This piece carries a driven wheel's axle on the outside of a robot's 2.66 mm steel side wall; 480 are needed a year, for outdoor use in rain and dust. Measured outward from the wall's face on the axle's line, a gearbox behind the wall shows a 50 mm pilot standing 3.3 mm proud and four M5 threads on a 70 mm circle, a gasket takes 0.4 mm, two 6005 bearings (25 × 47 × 12) lie at 9 to 21 and 30 to 42 mm, a 28 × 40 × 7 shaft seal lies at 44.5 to 51.5 mm, and the axle's turning flange, 61 mm across, starts at 54 mm. The wheel pushes square to the axle with 320 N at 58.5 mm, skidding pushes along it with 255 N at the tyre's foot, 110 mm off the axis, and a knock makes both five times as large; the bearings' inner rings turn and are tight on the axle.

Everything here is round and must share one axis, so I turn it from aluminium 6061 and cut all the bores in one chucking. A 50 mm recess, 3.2 mm deep, centres the housing on the gearbox's pilot.

The bearings go in from the wall side. The 47 mm bore ends at 42 mm in a step to 40 mm, which stops the outer bearing and forms the seal's seat. A circlip groove of 49.5 × 1.85 mm behind the inner bearing closes the stack. The outer rings stand still against the load, so they may slide in an H7 bore.

The barrel is 58 mm across and ends at 52 mm, 2 mm short of the turning flange. In a knock its weakest ring, at the groove, sees 1,600 × 50.5 + 1,275 × 110 = 221 N m, or 25 MPa.

The 82 mm flange is 7.6 mm thick. Its four 5.5 mm holes let the same screws clamp housing, wall and gearbox together, and the heads clear the barrel by 1.7 mm.

CAD program (build123d, mm):

```python
"""Bearing housing."""

import math
from build123d import *

CLEAR = {3: 3.4, 4: 4.5, 5: 5.5, 6: 6.6}
BEARINGS = {"6005": (25, 32, 47, 12), "6805": (25, 28.8, 37, 7), "71807": (35, 38.8, 47, 7), "608": (8, 12.5, 22, 7)}
WHEEL_SEAT = BEARINGS["6005"][2]
JOINTING_SET = 0.4


def polar(radius, degrees):
    return radius * math.cos(math.radians(degrees)), radius * math.sin(math.radians(degrees))


def ring(radius, count, start=0):
    return [polar(radius, start + 360 * k / count) for k in range(count)]


GEAR_PILOT = 50
GEAR_SCREWS = ring(35, 4, 45)
HOUSING_FLANGE, HOUSING_FLANGE_T, HOUSING_D, HOUSING_L = 82, 8, 58, 52
INNER_BEARING_Z = 9
OUTER_BEARING_Z = 30
AXLE_SEAL_OD = 40
HOUSING_OUT = [(HOUSING_FLANGE - 1, JOINTING_SET), (HOUSING_FLANGE, JOINTING_SET + 0.5), (HOUSING_FLANGE, HOUSING_FLANGE_T), (HOUSING_D, HOUSING_FLANGE_T), (HOUSING_D, HOUSING_L - 2), (HOUSING_D - 4, HOUSING_L)]
HOUSING_IN = [(GEAR_PILOT + 1, JOINTING_SET), (GEAR_PILOT, JOINTING_SET + 0.5), (GEAR_PILOT, 3.6), (48, 3.6), (WHEEL_SEAT, 4.1), (WHEEL_SEAT, OUTER_BEARING_Z + 12), (AXLE_SEAL_OD, OUTER_BEARING_Z + 12),
              (AXLE_SEAL_OD, HOUSING_L - 0.5), (AXLE_SEAL_OD + 1, HOUSING_L)]
HOUSING_GROOVE = (49.5, INNER_BEARING_Z - 1.85, 1.85)  # DIN 472 circlip 47 x 1.75: diameter, from, width
UP = (Align.CENTER, Align.CENTER, Align.MIN)


def turned(outside, bore=None):
    """A body about z from its outside and its bore, each (diameter, z) with z rising."""
    bore = bore or [(0, outside[0][1]), (0, outside[-1][1])]
    with BuildPart() as body:
        with BuildSketch(Plane.XZ):
            Polygon(*[(d / 2, z) for d, z in [*outside, *reversed(bore)]], align=None)
        revolve(axis=Axis.Z)
    return body.part


with BuildPart() as housing:
    add(turned(HOUSING_OUT, HOUSING_IN))
    with Locations((0, 0, HOUSING_GROOVE[1])):
        Cylinder(HOUSING_GROOVE[0] / 2, HOUSING_GROOVE[2], align=UP, mode=Mode.SUBTRACT)
    with Locations(*GEAR_SCREWS):
        Hole(CLEAR[5] / 2)

result = housing.part
```
